Hold a small camera between two upright plates on a quadcopter's nose, and cushion it in crashes. No screws into the camera, please.

The plates are 2 mm thick and 14 mm apart. Two 3.5 mm standoffs cross between them, 23.2 mm apart. Their midpoint is the datum: u toward the upper one, w forward along the lens.

The camera's lens axis is at u = 0.8. Its body is 12.3 mm square, from w = −1.5 back to −11.5, with a 1 mm sensor board behind it, 13.4 mm high. The lens barrel is 8.2 mm across and ends at w = 0.5. A cable leaves at the back.

Each plate has three windows with 0.7 mm corner radii. Corners (u, w):
- upper (10.2, −4.4), (10.2, −11.8), (3.7, −15.2), (3.7, −4.4);
- lower (−3.7, −4.4), (−3.7, −14.6), (−5, −15), (−9, −8.2), (−8, −4.4);
- middle (1.1, −4.2), (1.1, −14.4), (−1.1, −14.4), (−1.1, −4.2).

200 a year.

Gripping without screws and cushioning both call for a part that stretches, so I mould it in TPU.

It is 14.2 mm wide for the 14 mm gap, with 3.3 mm bores on the standoffs and a 12.1 mm pocket for the 12.3 mm camera. Behind w = −4 the sides are open, which leaves an upper and a lower jaw. They spread to let the camera in from behind, then close square 1 mm lips behind its sensor board.

Lugs on the jaws fill the plates' upper and lower windows, 0.04 mm tight all round. Once the plates are on, the jaws cannot spread and the camera is locked in.

The lens barrel passes through an 8.6 mm hole, and a 16 mm recess keeps the surrounding rubber out of the view. Two pockets in the back of each jaw keep the walls even for moulding. Side slides form the lugs and bores. A flat under the chin takes the gate.

CAD program (build123d, mm):

```python
"""Camera mount. Built face up: X across, Y toward the upper standoff (u), Z along the lens (w)."""

from build123d import *

BAY = 14                                   # clear gap between the plates, and the length of the standoffs
WINDOW_R = 0.7
POST_D = 3.5
CROSS_U = 11.6
UPPER_WINDOW = [(10.2, -4.4), (10.2, -11.8), (3.7, -15.2), (3.7, -4.4)]
LOWER_WINDOW = [(-3.7, -4.4), (-3.7, -14.6), (-5, -15), (-9, -8.2), (-8, -4.4)]
SQUEEZE = 0.1
LEAD_IN = 0.3
SLEEVE_BORE = POST_D - 2 * SQUEEZE
MOUNT_HALF, MOUNT_RIM, MOUNT_FACE, LENS_SEAT = BAY / 2 + SQUEEZE, 2.7, 1.3, 0.5
MOUNT_BROW = [(CROSS_U, 1.8, 0), (6, 1.8, 0), (3, MOUNT_FACE, 0)]
CHIN_FLAT = 1.6                            # takes the gate
MOUNT_BACK = [(-CROSS_U - MOUNT_RIM, 0, 0), (-CROSS_U - MOUNT_RIM, -CHIN_FLAT, 0),
              (-10.5, -8.3, 2), (-7.6, -15.2, 1), (7.6, -15.2, 0), (14.5, -12.6, 1.5)]
MOUNT_CHEEK, CHEEK_T = [(7.8, 1.1, 0), (11, 2.5, 0), (CROSS_U, 0, 0)], 1.2
LENS_U, LENS_HOLE, HOOD_D, LUG_X, LUG_GRIP = 0.8, 8.6, 16, 9.6, 0.04
SIDE_OPEN = -4                             # behind this the mount is two jaws, which spread until their lugs sit in the plates' windows
LIP, LIP_LAND, LIP_LEAD = 1, 0.8, 1.6      # square behind the camera's sensor board, slanted on the way in
CORE_X, CORE_W, CORE_END = 2.9, 4, -3.6    # two pockets in the back of each jaw keep its walls even
CORES = [(11.1, 3), (-9, 2.4)]             # u, height
CAMERA_W = 12.3
CAMERA_H = 13.4
CAMERA_FRONT = -1.5
CAMERA_L = 12
PCB_T = 1
ON_FLOOR = (Align.CENTER, Align.CENTER, Align.MIN)


def profile(corners):
    """A closed outline through corners (x, y, radius)."""
    with BuildSketch() as sketch:
        Polygon(*[c[:2] for c in corners], align=None)
        for x, y, radius in corners:
            if radius:
                fillet(sketch.vertices().sort_by_distance((x, y, 0))[0], radius)
    return sketch.sketch


def flipped(corners, sx=1, sy=1):
    return [(sx * x, sy * y, r) for x, y, r in corners]


def both_sides(half):
    return half + [(-x, y, r) for x, y, r in reversed(half) if x]


POCKET_HALF = CAMERA_W / 2 - SQUEEZE


def camera_pocket(front):
    """The camera's room from the side, from front backward: tight on the lens holder, a groove for the sensor board, and the lips."""
    seat, board, lip = CAMERA_FRONT - CAMERA_L + PCB_T + SQUEEZE, CAMERA_H / 2 - SQUEEZE, CAMERA_H / 2 - LIP
    wall = [(POCKET_HALF, front), (POCKET_HALF, seat + 2 * PCB_T), (board, seat + PCB_T), (board, seat), (lip, seat), (lip, seat - LIP_LAND),
            (lip + LIP_LEAD, seat - LIP_LAND - LIP_LEAD), (lip + LIP_LEAD, -3 * CAMERA_L)]
    return Plane.YZ * profile([(LENS_U + u, w, 0) for u, w, _ in both_sides([(u, w, 0) for u, w in wall])])


side = [*MOUNT_BROW, (-CROSS_U, MOUNT_FACE, 0), *MOUNT_BACK, (CROSS_U + MOUNT_RIM, 0, 0)]
cheeks = [flipped(MOUNT_CHEEK, s) for s in (1, -1)]
with BuildPart() as mount:
    extrude(Plane.YZ * profile(side), MOUNT_HALF, both=True)
    with BuildSketch(Plane.YZ):
        with Locations((CROSS_U, 0), (-CROSS_U, 0)):
            Circle(MOUNT_RIM)
    extrude(amount=MOUNT_HALF, both=True)
    for s in (1, -1):
        for cheek in cheeks:
            extrude(Plane.YZ.offset(s * MOUNT_HALF) * profile(cheek), CHEEK_T, dir=(-s, 0, 0))
    extrude(camera_pocket(CAMERA_FRONT), POCKET_HALF, both=True, mode=Mode.SUBTRACT)
    extrude(camera_pocket(SIDE_OPEN), MOUNT_HALF, both=True, mode=Mode.SUBTRACT)
    with BuildSketch(Plane.XY.offset(CORE_END)):
        for u, height in CORES:
            with Locations((CORE_X, u), (-CORE_X, u)):
                RectangleRounded(CORE_W, height, 1)
    extrude(amount=-CAMERA_L, taper=-1, mode=Mode.SUBTRACT)
    for s in (1, -1):
        for window in (UPPER_WINDOW, LOWER_WINDOW):                                   # lugs that fill the plates' upper and lower windows and flank the camera
            with BuildPart() as lug:
                with BuildSketch(Plane.YZ.offset(s * POCKET_HALF)):
                    add(profile([(u, w, WINDOW_R) for u, w in window]))
                    offset(amount=LUG_GRIP)
                extrude(amount=s * (LUG_X - POCKET_HALF))
                chamfer(lug.faces().sort_by(Axis.X)[-1 if s > 0 else 0].edges(), LEAD_IN)
    with BuildSketch(Plane.YZ):
        with Locations((CROSS_U, 0), (-CROSS_U, 0)):
            Circle(SLEEVE_BORE / 2)
    extrude(amount=MOUNT_HALF, both=True, mode=Mode.SUBTRACT)
    with Locations(*[Location((s * MOUNT_HALF, u, 0), (0, -s * 90, 0)) for s in (1, -1) for u in (CROSS_U, -CROSS_U)]):
        Cone(SLEEVE_BORE / 2 + LEAD_IN, SLEEVE_BORE / 2, LEAD_IN, align=ON_FLOOR, mode=Mode.SUBTRACT)
    with Locations((0, LENS_U, LENS_SEAT)):
        Cylinder(HOOD_D / 2, 3, align=ON_FLOOR, mode=Mode.SUBTRACT)
    with Locations((0, LENS_U, CAMERA_FRONT)):
        Cylinder(LENS_HOLE / 2, LENS_SEAT - CAMERA_FRONT, align=ON_FLOOR, mode=Mode.SUBTRACT)

result = mount.part
```
